- Finger knob under the bowl of a compressed air filter. Turning it moves the drain screw up to shut the drain, or down to open it.
- Datum: the knob's lowest plane; heights count upward, in the middle position.
- Drain screw: a 7.5 mm knurled end from 0.6 to 5 mm, which must drive and be driven without slip. After fitting, the screw's end is flared to 9.4 mm across and 0.6 mm thick, and must not stand out below the knob.
- Bowl neck: 13.2 mm across with a 9 mm hole, its end face at 6 mm. The knob must stop against it after 1 mm of upward travel.
- Torque: 152 N of pressure thrust at 16 bar on an M9 × 1 thread, with a friction arm of about 0.9 mm, makes 0.14 Nm before O-ring drag.
- Wet and oily fingers, 0 to 50 °C.
- 50,000 a year.

At 16 bar the knob takes about 0.14 Nm. Across a 20 mm diameter that is 0.14 / 0.02 = 7 N at each finger, easy even with oil on the hand. Sixteen flutes, about 0.55 mm deep, keep the fingers from slipping.

I mould it in acetal, which takes the press onto the knurl without cracking. The bore is 7.42 mm, 0.08 mm under the knurl, so the knurl bites in and carries the torque.

The hub's lower face lies 0.6 mm above the rim. The screw's flare spreads over it and ends flush, where it can't scratch a finger.

The top face is flat and sits 1 mm below the bowl's neck, so the knob itself is the stop for shutting.

A solid disc would shrink unevenly. A ring-shaped recess from below leaves a 1.9 mm hub, a 1.8 mm web and a rim of about the same thickness.

The model, in build123d:

```python
"""Drain knob."""

from build123d import *

DRAIN_KNOB_D, DRAIN_KNOB_H, DRAIN_FLUTES = 20, 5, 16
KNURL_D = 7.5


def profile(points, plane=Plane.XZ):
    """A closed outline; a third number rounds that corner."""
    with BuildSketch(plane) as sketch:
        Polygon(*[p[:2] for p in points], align=None)
        for x, y, radius in (p for p in points if len(p) == 3):
            fillet(sketch.vertices().sort_by_distance((x, y, 0))[0], radius)
    return sketch.sketch


UP = (Align.CENTER, Align.CENTER, Align.MIN)
FLARE_T = 0.6

r, hole, top = DRAIN_KNOB_D / 2, KNURL_D / 2 - 0.04, DRAIN_KNOB_H
with BuildPart() as knob:
    revolve(profile([(hole, FLARE_T), (5.6, FLARE_T), (5.7, top - 1.8), (7.9, top - 1.8), (8, 0), (r - 0.4, 0), (r - 0.1, 0.3), (r, top), (hole, top)]))
    with PolarLocations(r + 1.1, DRAIN_FLUTES, 180 / DRAIN_FLUTES):
        Cone(1.75, 1.65, top, align=UP, mode=Mode.SUBTRACT)

result = knob.part
```
